Two driver chips on top of a circuit board give off 2.2 W in all. Each is 2.2 × 2.0 mm; they sit side by side, centred 1.5 either side of your datum, the point midway between them. Most of the heat leaves upward by another way. Your part carries some of the rest from the board's underside down to a metal housing.

The gap is 0.85 mm. The housing's seat reaches 7.5 mm either way along the module and 6.5 mm across.

Take care with force: the board must stay down on its ledges. Four soft pads above it, each pressed over 20 mm² and squeezed 25 %, push it down; yours pushes it up. Any material must stay electrically insulating. 200,000 a year, up to 85 °C.

The part has to fill a gap that varies, so it is soft: filled silicone sheet, 1.0 thick, cut on a steel-rule die. In 0.85 mm it is squeezed 15 %.

The chips together cover 5.2 x 2.0. I make the pad 6 x 4, enough to lie under both with a margin for the heat spreading in the board.

A larger pad would carry more heat but lift harder. This one has 24 mm² at 15 %; the four above have 80 mm² at 25 %. They win clearly, and the board stays on its ledges. At 6 W/mK the pad's resistance is 0.85 mm / (6 x 24 mm²) = 5.9 K/W, fine for a side path.

The corners are rounded by 0.5, as a bent steel rule wants.

CAD program (CadQuery, mm):

```python
"""Thermal pad, before it is squeezed.

Origin: the middle of its lower face, on the housing's seat straight below the datum; x runs from chip to chip, z up to the board."""

import cadquery as cq

PAD = (6.0, 4.0, 1.0)

size = PAD

width, length, thickness = size
r = 0.5

result = (
    cq.Workplane("XY")
    .rect(width, length)
    .extrude(thickness)
    .edges("|Z")
    .fillet(r)
)
```
